- Backbone of a small robot's column: it guides the lift and carries its drive.
- Datum: column axis at the foot, x forwards, z up. The top plate lies at z = 366.
- Room: x -41.5 to -18, y ±63.
- Foot and top plate: M5 screws at (-32, ±32) and (-32, ±55); the foot also has places for Ø4 pins at (-24, ±44).
- Rail: 15 wide, back on x = -20, z 50 to 348, M3 every 40 from z 59. It must stand square to the foot.
- Lift bracket on x = -20: M4 at y 21.5 and 54.5, z 76 and 104.
- Stops: M5 at y 10.5, z 43 and 355. Sensor: M8x1 at y -22.5, z 355.
- Two M3 cable clips at y -47, z 110 and 180; a cable passes at y -12, z 24.
- Rear cover on x = -41.5: M3 at y ±55, z 40 and 320.
- The arm applies 7.6 N m near the top; the gripper, 560 out, may droop 1 mm.
- Yearly need: 200.

The droop limit decides the section. A plain 120 x 8 mm plate has a second moment of 5,100 mm⁴ and would let the gripper sink more than 3 mm. Four ribs on its back, 10 wide and 13.5 deep, raise that to about 53,000 mm⁴. Over 300 mm the top then tilts by 7,600 x 300 / (69,000 x 53,000) = 0.0006 rad, or 0.35 mm at the gripper.

A constant section with ribs suits an extrusion in 6063, cut to length. The ribs also give depth for the M5 threads at both ends and for the cover's screws.

An extruded face is not true enough for a rail. The profile therefore has 0.5 mm of stock on the seats of rail and bracket. A 2 mm high edge beside the rail gives it something straight to be pushed against. Both ends, the seat and the edge are milled in one clamping, so the rail stands square to the foot.

The part in FreeCAD (millimetres):

```python
"""Spine."""

import math

import FreeCAD as App
import Part
from FreeCAD import Vector

PITCH = {3: 0.5, 4: 0.7, 5: 0.8}
DOWEL = (4, 10)
DOWEL_OUT = 4


def square(x, y, centre):
    """Four points, x and y to each side of a centre."""
    return [(centre[0] + i * x, centre[1] + j * y) for i in (-1, 1) for j in (-1, 1)]


SHEET_T = 1.5
COLUMN_X = 43
COLUMN_Y = 65
COLUMN_H = 366
SPINE_X, SPINE_T, SPINE_RIBS_Y = -20, 8, (-55, -32, 32, 55)
SPINE_ENDS, SPINE_DOWELS = [(-32, y) for y in SPINE_RIBS_Y], [(-24, -44), (-24, 44)]
RAIL_HALF, RAIL_EDGE, SPINE_STOCK = 7.5, (-11, 2), 0.5  # the edge that the rail is pushed against: its far side and height
SHELL_SCREWS = [(y, z) for y in SPINE_RIBS_Y[::3] for z in (40, 320)]
RAIL_Z, RAIL_HOLES_Z = (50, 348), range(59, 340, 40)  # MGN15 rail
LIFT_BUFFERS = [(10.5, 43), (10.5, 355)]
SPINE_CLIPS = [(-47, 110), (-47, 180)]
LIFT_AXIS = (10, 38)
BRACKET_SCREWS = square(16.5, 14, (LIFT_AXIS[1], 90))
HOME_AT = (-22.5, 355)
SIDES = {"+z": Vector(0, 0, 1), "-z": Vector(0, 0, -1), "+x": Vector(1, 0, 0), "-x": Vector(-1, 0, 0)}


def on(side, level, points):
    """Places on a face that looks toward side; each point gives the two other coordinates."""
    k = "xyz".index(side[1])
    return [(Vector(*p[:k], level, *p[k:]), SIDES[side]) for p in points]


def block(x0, x1, y0, y1, z0, z1):
    return Part.makeBox(x1 - x0, y1 - y0, z1 - z0, Vector(x0, y0, z0))


def outline(*corners):
    """A face through square corners (u, v), or (u, v, radius) where the corner is rounded."""
    points = [Vector(c[0], c[1], 0) for c in corners]
    rounds = []
    for i, (u, v, *radius) in enumerate(corners):
        p = points[i]
        r = radius[0] if radius else 0
        a = (points[i - 1] - p).normalize() * r
        b = (points[(i + 1) % len(points)] - p).normalize() * r
        rounds.append((p + a, p + (a + b) * (1 - math.sqrt(0.5)), p + b))
    edges = []
    for i, corner in enumerate(corners):
        edges.append(Part.LineSegment(rounds[i - 1][2], rounds[i][0]).toShape())
        if len(corner) == 3:
            edges.append(Part.Arc(*rounds[i]).toShape())
    return Part.Face(Part.Wire(edges))


def holes(part, places, d, depth):
    return part.cut([Part.makeCylinder(d / 2, depth, point, -side) for point, side in places])


def tapped(part, places, size, depth):
    """Blind threads, with the core drilled on under the tap."""
    part = holes(part, places, size, depth)
    return holes(part, places, size - PITCH[size], depth + 3 * PITCH[size])


def dowel_holes(part, places):
    return holes(part, places, DOWEL[0], DOWEL[1] - DOWEL_OUT)


def spine_section():
    """As extruded, with stock on the seats of rail and lift bracket."""
    back, web, half, (edge, high), seat = -COLUMN_X + SHEET_T, SPINE_X - SPINE_T, 60, RAIL_EDGE, SPINE_X + SPINE_STOCK
    ribs = [corner for y in SPINE_RIBS_Y for corner in ((web, y - 5, 2), (back, y - 5, 1), (back, y + 5, 1), (web, y + 5, 2))]
    return outline((SPINE_X, -half, 1), *ribs[1:-1], (seat, half), (seat, SPINE_STOCK - RAIL_HALF), (SPINE_X + high, SPINE_STOCK - RAIL_HALF), (SPINE_X + high, edge), (SPINE_X, edge))


def make_spine():
    """Extrusion that carries rail, lift bracket and shell. Its ends, the rail's seat and the rail's edge are milled in one clamping."""
    part = spine_section().extrude(Vector(0, 0, COLUMN_H))
    part = part.cut(block(SPINE_X, 0, RAIL_EDGE[0], COLUMN_Y, 0, COLUMN_H))
    part = part.fuse(block(SPINE_X, SPINE_X + RAIL_EDGE[1], RAIL_EDGE[0], -RAIL_HALF, *RAIL_Z)).removeSplitter()
    part = dowel_holes(part, on("-z", 0, SPINE_DOWELS))
    part = tapped(part, on("-z", 0, SPINE_ENDS) + on("+z", COLUMN_H, SPINE_ENDS), 5, 13)
    part = holes(part, on("+x", SPINE_X, [(0, z) for z in RAIL_HOLES_Z]), 3, SPINE_T)
    part = holes(part, on("+x", SPINE_X, BRACKET_SCREWS[:2]), 4, SPINE_T)
    part = holes(part, on("+x", SPINE_X, LIFT_BUFFERS), 5, SPINE_T)
    part = tapped(part, on("+x", SPINE_X, SPINE_CLIPS), 3, 5.6)
    part = tapped(part, on("+x", SPINE_X, BRACKET_SCREWS[2:]), 4, 10)
    part = holes(part, on("+x", SPINE_X, [HOME_AT]), 8, SPINE_T)
    part = holes(part, on("+x", SPINE_X, [(-12, 24)]), 12, SPINE_T)
    part = tapped(part, on("-x", -COLUMN_X + SHEET_T, SHELL_SCREWS), 3, 7)
    return part.removeSplitter()


result = make_spine()
Part.show(result)
```
